Middle length of the shin of a bench-test leg prosthesis. Origin: ankle plate's top, under the ankle; x forward, y left, z up.

- Below: a block with its top face at z = 100, x -18 to 27, 62 mm wide. Its socket, x -12.5 to 21, y ±10, is free down to z = 60. M5 threads at (13, ±19.5) face up.
- Above: a cross-shaped face at z = 229, with a rib x -16 to 37, 27 wide, and wings 14 thick to y ±44.7. A tenon, x -12.3 to 25.8, y ±9.8, reaches down 45 mm; its M5 threads face each side at x = 0, z = 221.
- An M16 panel socket, flange 19 mm, in the back at z = 130.
- A way through for two 3 mm cables and two wires.
- Load: 2 kN compression; bending fore and aft 80 N m at the top, 35 N m at the bottom; sideways 70 N m throughout.
- Nothing behind x = -19.
- Five a year.

A spigot below, a socket above, a cable way and a tapering cross section make this a print: PA12 from the powder bed, with no mould.

The front rib is a box with 3.5 mm walls that holds the cables. Its weakest section is at the supply socket's hole, where the rib alone has about 83,000 mm⁴. There 46 N m gives 46,000 × 25 / 83,000 = 14 MPa, and 2 kN over 395 mm² adds 5. Sideways the wings help.

A hollow spigot 32 mm long enters the block with 0.2 mm of play all round. Two countersunk M5 screws hold it down through a 13 mm thick foot, and 5 mm coves lead that foot into rib and wings. The upper socket is 49 mm deep, so the tenon never bottoms before the faces meet. Its side screws pass through the wings. A 6 mm slot runs beside the rib there, and round bridges across it let the screws clamp.

CAD program (CadQuery, mm):

```python
"""Lower shank."""

import math

import cadquery as cq

SIDES = (-1, 1)  # right, left
FIT = 0.2  # play between printed pieces
CLEAR = {2.5: 2.9, 3: 3.4, 4: 4.5, 5: 5.5, 6: 6.6}  # clearance holes
CSK_HEAD = {3: 6.72, 4: 8.96, 5: 11.2}  # ISO 10642
BLOCK_TOP = 100
TAPER_START = 113
SPLIT = 229
TRAY = 345  # underside of the tray on top of the next piece up, to which the taper runs on
BLOCK_PLAN = [(27, 13.5), (10, 31), (-7, 31), (-18, 13.5)]
SPIGOT_L = 32
SPIGOT_FRONT = 21
BLOCK_SCREWS = [(13, s * 19.5) for s in SIDES]
RIB_HALF, WING_HALF, RIB_BACK, RIB_WALL = 13.5, 7, -16, 3.5
RIB_FRONT, WING_TIP = (27, 47), (31.5, 58)  # at the taper's start and at the tray
WING_SLOT_W, WING_SLOT = 6, (185, 323)
FLOOR_COVE = 5
SIDE_SCREW_Z, SIDE_SCREW_SEAT = 221, 43.3
TENON_L = 45
TENON_FRONT = 26
SLOT_BRIDGE = 10
INLET_Z = 130  # low in the back of the shank
SOCKET_THREAD = 16
SOCKET_FLANGE = 19
SOCKET_FLANGE_T = 2.5


def taper(ends, z):
    """A size of the shank that grows evenly from the taper's start to the tray."""
    return ends[0] + (ends[1] - ends[0]) * (z - TAPER_START) / (TRAY - TAPER_START)


def both(half):
    """An outline that is symmetric about the x axis, from its left half."""
    return [*half, *((x, -y) for x, y in reversed(half) if y)]


def outline(points, z):
    return cq.Sketch().polygon([*points, points[0]]).moved(cq.Location((0, 0, z)))


def loft(*sections, ruled=True):
    return cq.Workplane("XY").placeSketch(*sections).loft(ruled=ruled)


def extrude(section, amount):
    return cq.Workplane("XY").placeSketch(section).extrude(amount)


def countersink(d, depth, above=0):
    """Cutter for an ISO 10642 screw that points up z, with its head flush with the origin."""
    head, hole = CSK_HEAD[d] / 2, CLEAR[d] / 2
    return (
        cq.Workplane("XZ")
        .polyline([(0, -depth), (hole, -depth), (hole, hole - head), (head, 0), (head, above), (0, above)])
        .close()
        .revolve(360, (0, 0, 0), (0, 1, 0))
    )


ROOM_BACK, ROOM_HALF = RIB_BACK + RIB_WALL, RIB_HALF - RIB_WALL


def rib_room(front, z, grow=0):
    return (
        cq.Sketch()
        .rect(front - ROOM_BACK + 2 * grow, 2 * (ROOM_HALF + grow))
        .vertices()
        .fillet(2)
        .moved(cq.Location(((front + ROOM_BACK) / 2, 0, z)))
    )


def cross_section(z):
    front, tip = taper(RIB_FRONT, z), taper(WING_TIP, z)
    return outline(both([(front, RIB_HALF), (WING_HALF, RIB_HALF), (WING_HALF, tip), (-WING_HALF, tip), (-WING_HALF, RIB_HALF), (RIB_BACK, RIB_HALF)]), z)


def pocket_cove(s, z):
    """The fillet where a front pocket meets its floor."""
    r, nose, short = FLOOR_COVE, 3, 0.6
    mid = r * (1 - math.sqrt(0.5))

    def strip(plane, wall, out, run):
        return (
            cq.Workplane(plane)
            .moveTo(wall - out, z)
            .lineTo(wall + out * r, z)
            .threePointArc((wall + out * mid, z + mid), (wall, z + r))
            .lineTo(wall - out, z + r)
            .close()
            .extrude(run)
        )

    def plan(h):
        front, tip = taper(RIB_FRONT, h) - 0.05, taper(WING_TIP, h) - short
        return outline([(0, s * 13), (front, s * 13), (front, s * RIB_HALF), (WING_HALF + nose, s * tip), (0, s * tip)], h)

    cove = strip("YZ", s * RIB_HALF, s, 70).union(strip("XZ", WING_HALF, 1, -s * 70))
    return cove.intersect(loft(plan(z), plan(z + r)))


shank = loft(cross_section(TAPER_START), cross_section(SPLIT))
shank = shank.union(extrude(outline(both(BLOCK_PLAN), BLOCK_TOP), TAPER_START - BLOCK_TOP))
for s in SIDES:
    shank = shank.union(pocket_cove(s, TAPER_START))

spigot = loft(
    rib_room(SPIGOT_FRONT, BLOCK_TOP - SPIGOT_L, -0.8),
    rib_room(SPIGOT_FRONT, BLOCK_TOP - SPIGOT_L + 1, -FIT),
    rib_room(SPIGOT_FRONT, BLOCK_TOP, -FIT),
)
shank = shank.union(spigot)

room = loft(*(rib_room(taper(RIB_FRONT, z) - RIB_WALL, z) for z in (TAPER_START + 4, SPLIT - TENON_L - 2)), ruled=False)
shank = (
    shank.cut(room)
    .cut(extrude(rib_room(TENON_FRONT, SPLIT), -TENON_L - 4))  # socket for the tenon
    .cut(loft(rib_room(TENON_FRONT, SPLIT - 1), rib_room(TENON_FRONT, SPLIT, 0.6)))
    .cut(extrude(rib_room(SPIGOT_FRONT - 1, BLOCK_TOP - SPIGOT_L, -3), SPIGOT_L + 20))
)

wing_slots = (
    cq.Workplane("YZ")
    .pushPoints([(s * (RIB_HALF + WING_SLOT_W / 2), sum(WING_SLOT) / 2) for s in SIDES])
    .slot2D(WING_SLOT[1] - WING_SLOT[0], WING_SLOT_W, 90)
    .extrude(WING_HALF, both=True)
)
shank = shank.cut(wing_slots)

# the side screws clamp through these
for s in SIDES:
    boss = (
        cq.Workplane("XZ", origin=(0, s * (RIB_HALF - 1), SIDE_SCREW_Z))
        .circle(SLOT_BRIDGE / 2)
        .extrude(-s * (WING_SLOT_W + 2))
    )
    shank = shank.union(boss)

for x, y in BLOCK_SCREWS:
    shank = shank.cut(countersink(5, TAPER_START - BLOCK_TOP, FLOOR_COVE).translate((x, y, TAPER_START)))
for s in SIDES:
    side_screw = (
        countersink(5, SIDE_SCREW_SEAT - 5, 3)
        .rotate((0, 0, 0), (1, 0, 0), -90 * s)
        .translate((0, s * SIDE_SCREW_SEAT, SIDE_SCREW_Z))
    )
    shank = shank.cut(side_screw)

# seat of the supply socket
inlet_seat = cq.Workplane("YZ", origin=(ROOM_BACK, 0, INLET_Z))
shank = shank.cut(inlet_seat.circle((SOCKET_THREAD + FIT) / 2).extrude(-RIB_WALL, combine=False))
shank = shank.cut(inlet_seat.circle((SOCKET_FLANGE + 2 * FIT) / 2).extrude(SOCKET_FLANGE_T, combine=False))

result = shank
```
